- Job: brace one top corner of a welded pedestal that carries the overhanging beam of a take-out robot. The control cabinet hangs beyond this corner.
- Datum: the top front edge of the end column's inner face.
- Above: the flat, level underside of a head plate.
- To one side: the end column's inner face, 120 mm deep. The column's wall is 3 mm thick.
- Behind: a 5 mm rib. It starts 125 mm from the column, level with the column's front, and slants back at 38 degrees until it meets the column.
- Column and rib lean back 7.5 degrees towards the top.
- Load: 1.1 kN along the beam, reversing every cycle, and a cabinet of about 20 kg.
- The bay is open only at the front. The frame is stress relieved and painted after welding.
- 400 a year.

The load tries to rack the corner between head plate and column, so the piece should tie both to the rib. I set a flat triangle into the bay, sloping down and back at 45 degrees from a line 10 mm behind the column's front. All three of its edges then land on a neighbour and can be welded.

The rib's slant and the lean fix the triangle at about 112 x 110 mm, or 104 x 103 mm once its tips are clipped. S235 welds well to the frame, and 5 mm matches the rib. The column's wall is only 3 mm, so the weld there is sized for that wall, with a throat of about 2 mm. Stress doesn't set the thickness: 1.1 kN over 100 x 5 mm is about 2 MPa.

The triangle would close off the corner above it. I clip both sharp tips to 8 mm, which leaves vents and removes points that would burn away in welding. A flat outline with no holes is one laser cut.

The part in build123d (millimetres):

```python
"""Pedestal gusset. Slopes down and back under the head plate in the cabinet's bay, between rib and end column. Its clipped tips vent the corner.
Drawn flat, with its upper face on z = 0: x = 0 lies on the column, y = 0 under the head plate, and y runs down the slope. The origin is 10 mm behind the brief's datum."""

import math
from build123d import *

LEAN = 7.5
END_COLUMN, END_COLUMN_X = (30, 120, 3, 6), 210  # width, depth, wall, corner
COLUMN_FACE = 140
RIB_ANGLE = 38
GUSSET_T, GUSSET_ANGLE, GUSSET_BACK, GUSSET_TIP = 5, 45, 10, 8


def outline(corners):
    """A sketch through (u, v) or (u, v, radius)."""
    with BuildSketch(mode=Mode.PRIVATE) as sketch:
        Polygon(*(c[:2] for c in corners), align=None)
        for u, v, r in (c for c in corners if len(c) > 2 and c[2]):
            fillet(sketch.vertices().sort_by_distance((u, v, 0))[0], r)
    return sketch.sketch


def prism(axis, section, span, mode=Mode.ADD, taper=0, blend=0):
    """A sketch or list of corners, extruded along x (y, z), y (x, z) or z (x, y); blend rounds the edges of its smaller end."""
    plane, sign = {"x": (Plane.YZ, 1), "y": (Plane.XZ, -1), "z": (Plane.XY, 1)}[axis]
    sketch = outline(section) if isinstance(section, list) else section
    with BuildPart(mode=Mode.PRIVATE) as bar:
        with BuildSketch(plane.offset(sign * span[0])):
            add(sketch)
        extrude(amount=sign * (span[1] - span[0]), taper=taper)
        if blend:
            fillet(bar.faces().filter_by(plane).sort_by(SortBy.AREA)[0].edges(), blend)
    add(bar.part, mode=mode)


BAY_END = END_COLUMN_X - END_COLUMN[0] / 2

closes = math.cos(math.radians(GUSSET_ANGLE - LEAN)) / math.tan(math.radians(RIB_ANGLE))
wide = BAY_END - COLUMN_FACE / 2 - GUSSET_BACK / math.tan(math.radians(RIB_ANGLE))
long, nose = (wide - GUSSET_TIP) / closes, GUSSET_TIP * closes - wide
with BuildPart() as gusset:
    prism("z", [(0, 0), (0, long), (-GUSSET_TIP, long), (nose, GUSSET_TIP), (nose, 0)], (-GUSSET_T, 0))

result = gusset.part
```
